Two flaps on a folding toy are thrown open by right-hand torsion springs, one through 174° and the other through 180°. In each hinge the coil sits on a 3.7 mm arbor round the pin and has 3.25 mm of room along the axis. The seats for its two legs lie 2.45 mm off the pin's axis and support the first 5 mm. With the flap shut the spring should give about 5 N·mm, and at the open stop at least 1 N·mm must be left to hold up to 0.8 N·mm of flap weight. It stays wound for months in a toy box and gets touched by damp hands. With two in each toy, that makes 200,000 a year.

Room along the pin is the tight limit: 3.25 mm. With 0.35 mm wire, 7.5 turns take 3.1 mm when the flap is shut, the state in which the coil is longest.

A mean diameter of 4.55 mm gives a 4.2 mm bore, 0.5 mm over the arbor at full winding, so the coil never binds. It also puts the outer edge of the wire 2.275 + 0.175 = 2.45 mm from the axis, where the seats are.

The rate is E·d⁴/(64·D·n) = 190,000 × 0.015 / (64 × 4.55 × 7.5) = 1.3 N·mm/rad. Wound 235° it gives 5.3 N·mm. At the open stops 61° and 55° remain, or 1.4 and 1.25 N·mm.

Bending stress at full winding is 32 × 5.3 / (π × 0.35³), about 1,260 MPa. That calls for hard-drawn spring wire, and stainless 301 resists damp hands without plating. Relaxation over months wound is to be tested. Both legs are straight and 5 mm long, so a coiling machine finishes the spring in one pass. The program draws the spring wound, with the flap shut; coiled to that shape it would give no torque there. The free form to order has 7.5 − 235/360 = 6.85 turns at a mean diameter of 4.55 × 7.5 / 6.85 = 4.98 mm, with one leg turned back 235° from where it is drawn.

The part in FreeCAD (millimetres):

```python
"""Hinge spring right, drawn as it sits with the flap shut, already wound 235 degrees. This is not the free form to which it is coiled."""

import FreeCAD as App
import Part
from FreeCAD import Vector

HINGE_SPRING = dict(wire=0.35, radius=2.275, turns=7.5, legs=(5, 5), wound=235)
COIL_GAP = 0.02


def spring_path(size, hand):
    """The coil, the tip of its first leg and the tip of its last. The coil starts on +x and rises along z; hand 1 is right-handed."""
    wire, radius, turns, (first, last) = (size[k] for k in ("wire", "radius", "turns", "legs"))
    helix = Part.makeHelix(wire + COIL_GAP, turns * (wire + COIL_GAP), radius, 0, hand < 0)
    helix.translate(Vector(0, 0, wire / 2))
    coil = helix.Edges[0]
    ways = (coil.tangentAt(coil.FirstParameter), coil.tangentAt(coil.LastParameter))
    come, go = (Vector(way.x, way.y, 0).normalize() for way in ways)
    return coil, coil.valueAt(coil.FirstParameter) - come * first, coil.valueAt(coil.LastParameter) + go * last


size = HINGE_SPRING
hand = 1

coil, start, end = spring_path(size, hand)
coil_start = coil.valueAt(coil.FirstParameter)
coil_end = coil.valueAt(coil.LastParameter)
path = Part.Wire([Part.makeLine(start, coil_start), coil, Part.makeLine(coil_end, end)])
profile = Part.Wire([Part.makeCircle(size["wire"] / 2, start, coil_start - start)])
spring = path.makePipeShell([profile], True, False)

result = spring
Part.show(result)
```
